An open tray leads a robot vacuum's cleaning air from the bin to the blower, and needs a lid, 200,000 a year. In mm from the robot's centre, the tray's outline runs through (−30, 31), (−30, −18) R20, (49, −18) R10, (59, −114) R18, (98, −114) R18, (90, 23) R30, (30, 23) R1 and (30, 31); the last side is open. Its walls are about 1.5 thick, with their inner faces 1.6 inside that outline, and end 64.3 above the floor. At the open side a soft sleeve slips over tray and lid together, up to height 65.9. Inside, the pressure is up to 5.3 kPa below the room's. Under the tray a foam ring round the blower's inlet, at (80, −93), pushes up with about 6 N and must stay squeezed. The robot's deck lies above, with its underside at 74. The joint must be airtight for good.

The lid is a flat plate in the tray's outline, 1.6 mm thick, so that its top meets the sleeve at 65.9. Even across a free span of 60 mm, suction gives only 0.75 × 0.0053 × 60² / 1.6² = 5.6 MPa.

A rim under the plate, 1 mm deep and 1.1 thick, drops inside the tray's walls with 0.1 mm of play. It places the lid for ultrasonic welding, which makes the joint tight without a gasket or screws. If the plate lay flat on the walls' flat ends, the weld would take only in patches and could leak. So the plate has a pointed ridge underneath, 0.4 mm high and 0.5 wide at its foot, 0.9 inside the outline and all along the walls from one end of the open side to the other; it melts first and gives an unbroken seam.

Over the blower stands one rib, 24 mm long and 1.2 thick. It ends 0.1 mm under the deck; the ridge's melt, 0.12 mm² spread over walls 1.5 thick, lifts it by 0.08 at most. When the foam pushes the duct up, the rib bears on the deck, and the seal stays squeezed.

Everything draws straight up or down, so a plain two-plate mould with an edge gate is enough. ABS is stiff and welds well to a tray of the same plastic.

CAD program (build123d, mm):

```python
"""Air duct top."""

from build123d import *

DRAFT = 0.55
DECK_Z = 74
BLOWER = (80, -93)
PORT = (60, 14.6)
OUTLET_Z = 58.6
DUCT_WALL = 1.6


def rect(x0, x1, y0, y1, r=0):
    with BuildSketch() as s:
        with Locations(((x0 + x1) / 2, (y0 + y1) / 2)):
            RectangleRounded(abs(x1 - x0), abs(y1 - y0), r) if r else Rectangle(abs(x1 - x0), abs(y1 - y0))
    return s.sketch


def oblong(w, h, r=0, at=(0, 0)):
    return rect(at[0] - w / 2, at[0] + w / 2, at[1] - h / 2, at[1] + h / 2, r)


def poly(points):
    """A polygon; a corner given as (x, y, r) is rounded."""
    flat = [p[:2] for p in points]
    area = sum(a[0] * b[1] - a[1] * b[0] for a, b in zip(flat, flat[1:] + flat[:1]))
    with BuildSketch() as s:
        Polygon(*(flat if area > 0 else flat[::-1]), align=None)
        for p in points:
            if len(p) > 2:
                fillet(s.vertices().sort_by_distance((p[0], p[1], 0))[0], p[2])
    return s.sketch


def pad(sketch, a, b, draft=DRAFT, on=Plane.XY):
    """The sketch at level a, carried to level b and narrowing by the draft."""
    base, solids = on.offset(a), []
    for face in sketch.faces():
        solid = Solid.extrude(base * face, on.z_dir * (b - a))
        if draft:
            walls = [f for f in solid.faces() if abs(f.normal_at().dot(on.z_dir)) < 0.5]
            solid = solid.draft(walls, Plane(base.origin, z_dir=on.z_dir * (b - a)), draft)
        solids.append(solid)
    return solids[0] if len(solids) == 1 else Compound(solids)


def join(*solids):
    add(list(solids))


def duct_plan(inset):
    """From the bin's outlet across to the blower's inlet."""
    w, (x, y), r, mouth = PORT[0] / 2 - inset, BLOWER, 21 - inset, 36 if inset else 31
    return poly([(-w, mouth), (-w, -18 + inset, 20 - inset), (x - 31 + inset, -18 + inset, 10 + inset), (x - r, y - r, r - 3), (x + r - 3, y - r, r - 3), (x + 10 - inset, 23 - inset, 30 - inset), (w, 23 - inset, 1 + inset), (w, mouth)])


top = OUTLET_Z + PORT[1] / 2
with BuildPart() as p:
    join(pad(duct_plan(0), top - DUCT_WALL, top, 0), pad((duct_plan(DUCT_WALL + 0.1) - duct_plan(DUCT_WALL + 1.2)) & duct_plan(0), top - DUCT_WALL, top - DUCT_WALL - 1, 0))
    ridge = (duct_plan(0.65) - duct_plan(1.15)) & duct_plan(0)
    join(pad(ridge, top - DUCT_WALL, top - DUCT_WALL - 0.4, 28))  # melts into the tray's walls in the ultrasonic weld
    join(pad(oblong(1.2, 24, 0, BLOWER), top, DECK_Z - 0.1, 0.5))  # bears on the deck, to keep the blower's seal tight

result = p.part
```
